Design the folding arm that holds one motor of a 46 g quadcopter; 600,000 are needed a year. Measured from the pivot axis and the lower face of a fork 4.9 mm high, it turns on a 3.5 mm boss and carries a 7 x 16 mm motor 19 mm out, the can's top 11.5 mm up with a 1 mm shaft above it; a stop for the open arm lies on the radius 190° round from the arm, in the folding sense, from 2.9 mm out, and two 0.6 mm leads pass the boss on the side toward which the arm folds. A cover closes it from below at 1.35 mm up: its inner end, as wide as the beam down to 4.6 mm out and from there a finger 2.7 mm wide that reaches into the eye, springs up 0.65 mm, hinging 13 mm out, and its loop, with a 1.5 mm window, hooks at 11.0 mm up, 4.6 to 5.8 mm outboard of the motor's axis, while a foot below the motor brings 5 N upward.

The cover goes on from below, over the leads, so the arm is a channel open downward, which also lets an ABS mould form it without slides. It is 6.1 mm wide under a 1.3 mm roof.

Where the leads pass the boss the eye is cut away. On the other side it is solid down to 0.1 mm above the fork's lower face, and there a heel of 4.1 mm radius meets the stop. The solid side runs on into the beam with a 0.8 mm radius at the step. At that root 5 N x 14.9 mm on 3.6 mm³ is about 21 MPa, roughly half of what ABS stands.

The motor is pushed up to a 1 mm lip and gripped by three ribs that are 0.09 mm tight, so the bore's own tolerance matters little. The underside slopes away toward the pivot to give the cover's spring its lift. A 1.2 mm rib on the outboard side takes the loop.

The model, in FreeCAD:

```python
"""Arm A. x runs from the pivot to the motor, and z up from the floor that the quadcopter stands on; the fork's lower face lies at z = 14.6. It folds toward +y. The leads pass the boss on that side; on the other the eye fills the fork, and its heel meets the stop."""

import math
import FreeCAD as App
import Part
from FreeCAD import Vector

WALL = 1
DRAFT = 1
PLAY = 0.1
FORK_LOW = 14.6
FORK_HIGH = 19.5
PIVOT_D = 3.5
HEEL_R = 4.1
HEEL_ANGLES = (190, 235)
FINGER_W = 2.7
FINGER_ROOT = 13
FINGER_LIFT = 0.65
COVER_T, ROOF_T = 1.25, 1.3
ARM_L, ARM_W, ARM_ROOT = 19, 6.1, 4.5
ROOT_R = 0.8  # where the eye's solid side steps up into the beam's wall
ARM_BOTTOM, ARM_TOP = FORK_LOW + PLAY, FORK_HIGH - PLAY
ARM_SPLIT, ARM_ROOF = ARM_BOTTOM + COVER_T, ARM_TOP - ROOF_T
DRAIN_AT, DRAIN_D = (5.3, 1.9), 0.8
CHANNEL_W, THROAT_W, THROAT_END = 3.2, 1.6, 9  # for the leads; narrow where the arm bends most
POD_R = 4.5
POD_TOP = 27.1
LOOP_REACH = 5.8
CATCH_REACH, CATCH_W, CATCH_TOP = 5.3, 1.2, 25.6  # the rib that the cover's loop snaps over
COVER_SEAT, SNAP_ROOM = 1.2, 0.2  # the land that the cover rocks on, and how far its loop can be pressed past the catch
MOTOR_D = 7
MOTOR_Z = POD_TOP - WALL
MOTOR_GRIP = 0.09
HUB_D = 3.8
X_AXIS, Z_AXIS = Vector(1, 0, 0), Vector(0, 0, 1)


def polar(r, angle):
    return r * math.cos(math.radians(angle)), r * math.sin(math.radians(angle))


def block(x, y, z0, z1, draft=0):
    """A rib or pocket over the ranges x and y at z0, which narrows by its draft on the way to z1."""
    inset = (z1 - z0) * math.tan(math.radians(draft))
    # a wedge narrows along its y, so it is made lying down and then stood up
    wedge = Part.makeWedge(x[0], z0, -y[1], -y[1] + inset, x[0] + inset,
                           x[1], z1, -y[0], -y[0] - inset, x[1] - inset)
    return wedge.rotated(Vector(0, 0, 0), X_AXIS, 90)


def post(at, d, z0, z1, draft=DRAFT):
    """A boss or core pin, d across at z0, which narrows by its draft on the way to z1."""
    r = d / 2 - abs(z1 - z0) * math.tan(math.radians(draft))
    base = Vector(at[0], at[1], min(z0, z1))
    if draft:
        low, high = (d / 2, r) if z1 > z0 else (r, d / 2)
        return Part.makeCone(low, high, abs(z1 - z0), base)
    return Part.makeCylinder(r, abs(z1 - z0), base)


def beam_outline(z):
    """Eye, beam and pod, seen from above."""
    h = ARM_W / 2
    neck = ARM_L - math.sqrt(POD_R**2 - h**2)
    a, b, c, d = Vector(0, -h, z), Vector(neck, -h, z), Vector(neck, h, z), Vector(0, h, z)
    curves = [
        Part.LineSegment(a, b),
        Part.Arc(b, Vector(ARM_L + POD_R, 0, z), c),
        Part.LineSegment(c, d),
        Part.Arc(d, Vector(-h, 0, z), a),
    ]
    return Part.Face(Part.Wire([curve.toShape() for curve in curves]))


def side_outline(z, wall, inset=0):
    """The eye's solid side with the heel, seen from above and drawn in by the inset."""
    start, end = HEEL_ANGLES
    heel_r, eye_r = HEEL_R - inset, ARM_W / 2 - inset
    heel_skew = math.degrees(math.asin(inset / heel_r))
    eye_skew = math.degrees(math.asin(inset / eye_r))
    p = [Vector(x, y, z) for x, y in (
        polar(inset / math.sin(math.radians((270 - start) / 2)), (270 + start) / 2),
        polar(heel_r, start + heel_skew),
        polar(heel_r, end - heel_skew),
        polar(eye_r, end - eye_skew),
        (0, -eye_r),
        (ARM_ROOT - inset, -eye_r),
        (ARM_ROOT - inset, -wall - inset),
        (-inset, -wall - inset),
    )]
    curves = [
        Part.LineSegment(p[0], p[1]),
        Part.Arc(p[1], Vector(*polar(heel_r, (start + end) / 2), z), p[2]),
        Part.LineSegment(p[2], p[3]),
        Part.Arc(p[3], Vector(*polar(eye_r, (end + 270) / 2), z), p[4]),
        Part.LineSegment(p[4], p[5]),
        Part.LineSegment(p[5], p[6]),
        Part.LineSegment(p[6], p[7]),
        Part.LineSegment(p[7], p[0]),
    ]
    return Part.Wire([curve.toShape() for curve in curves])


def across(*points):
    """A prism right across the arm, from its x and z points."""
    corners = [Vector(x, -ARM_W, z) for x, z in points]
    return Part.Face(Part.makePolygon(corners + corners[:1])).extrude(Vector(0, 2 * ARM_W, 0))


def drains():
    return [post((DRAIN_AT[0], s * DRAIN_AT[1]), DRAIN_D, ARM_BOTTOM, ARM_TOP, 0) for s in (1, -1)]


eye, wall = PIVOT_D + 2 * PLAY, FINGER_W / 2 + 0.15
rise, step, far = FINGER_LIFT / (FINGER_ROOT - ARM_ROOT), ARM_ROOT - ROOT_R, ARM_L + LOOP_REACH

arm = beam_outline(ARM_SPLIT).extrude(Vector(0, 0, ARM_TOP - ARM_SPLIT))
arm = arm.makeChamfer(0.4, [e for e in arm.Edges if e.CenterOfMass.z > ARM_TOP - 0.01 and isinstance(e.Curve, Part.Line) and e.Length > 10])

sleeve = post((ARM_L, 0), 2 * POD_R, ARM_TOP, POD_TOP, 0.8)
sleeve = sleeve.makeFillet(0.5, [max(sleeve.Edges, key=lambda e: e.CenterOfMass.z)])
arm = arm.fuse(sleeve).removeSplitter()

catch = block((ARM_L + MOTOR_D / 2, ARM_L + CATCH_REACH), (-CATCH_W / 2, CATCH_W / 2), ARM_SPLIT, CATCH_TOP, DRAFT / 2)
catch_foot = [e for e in catch.Edges if e.CenterOfMass.z < ARM_SPLIT + 0.01]
catch = catch.makeChamfer(0.7, [max(catch_foot, key=lambda e: e.CenterOfMass.x)])
arm = arm.fuse(catch).removeSplitter()

for end, side in ((0, -ARM_W), (ARM_ROOT, 0)):  # one wall of the beam ends at the leads, the other runs on into the eye
    arm = arm.cut(block((-ARM_W, end), (side, ARM_W), ARM_SPLIT, ARM_ROOF))

# room for the cover's finger to lift, and for its loop to click home
arm = arm.cut(across((0, ARM_SPLIT), (FINGER_ROOT, ARM_SPLIT), (0, ARM_SPLIT + rise * FINGER_ROOT)))
arm = arm.cut(across((FINGER_ROOT + COVER_SEAT, ARM_SPLIT), (far, ARM_SPLIT), (far, ARM_SPLIT + SNAP_ROOM)))
arm = arm.removeSplitter()

# the heel
heel = Part.makeCylinder(HEEL_R, ROOF_T, Vector(0, 0, ARM_ROOF), Z_AXIS, HEEL_ANGLES[1] - HEEL_ANGLES[0])
arm = arm.fuse(heel.rotated(Vector(0, 0, 0), Z_AXIS, HEEL_ANGLES[0])).removeSplitter()

# the eye's solid side
inset = (ARM_ROOF - ARM_BOTTOM) * math.tan(math.radians(DRAFT / 2))
solid_side = Part.makeLoft([side_outline(ARM_ROOF, wall), side_outline(ARM_BOTTOM, wall, inset)], True, True)
arm = arm.fuse(solid_side).removeSplitter()

# it blends into the beam's wall
root = across((step, ARM_BOTTOM), (FINGER_ROOT, ARM_BOTTOM), (FINGER_ROOT, ARM_SPLIT), (step, ARM_SPLIT + rise * (FINGER_ROOT - step)))
root = root.makeFillet(ROOT_R, [max(root.Edges, key=lambda e: e.CenterOfMass.z)])
arm = arm.cut(root).removeSplitter()

for start, width in ((0, THROAT_W), (THROAT_END, CHANNEL_W)):
    arm = arm.cut(block((start, ARM_L), (-width / 2, width / 2), ARM_SPLIT, ARM_ROOF))

# seat for a 7 x 16 coreless motor, which three straight ribs grip
seat = post((ARM_L, 0), MOTOR_D + 0.04, MOTOR_Z, ARM_SPLIT, -0.5)
for angle in (0, 120, -120):
    rib = block(((MOTOR_D - MOTOR_GRIP) / 2, POD_R), (-0.3, 0.3), ARM_SPLIT + 0.4, MOTOR_Z)
    seat = seat.cut(rib.rotated(Vector(0, 0, 0), Z_AXIS, angle).translated(Vector(ARM_L, 0, 0)))
arm = arm.cut(seat)
arm = arm.cut(post((ARM_L, 0), MOTOR_D + 0.5, ARM_SPLIT, ARM_SPLIT + 0.8, 25))
arm = arm.cut(post((ARM_L, 0), HUB_D + 0.6, MOTOR_Z, POD_TOP, 0))
for hole in [post((0, 0), eye, ARM_BOTTOM, ARM_TOP, 0), post((0, 0), eye + 0.4, ARM_BOTTOM, ARM_BOTTOM + 0.3, 45), *drains()]:
    arm = arm.cut(hole)

result = arm.removeSplitter()
Part.show(result)
```
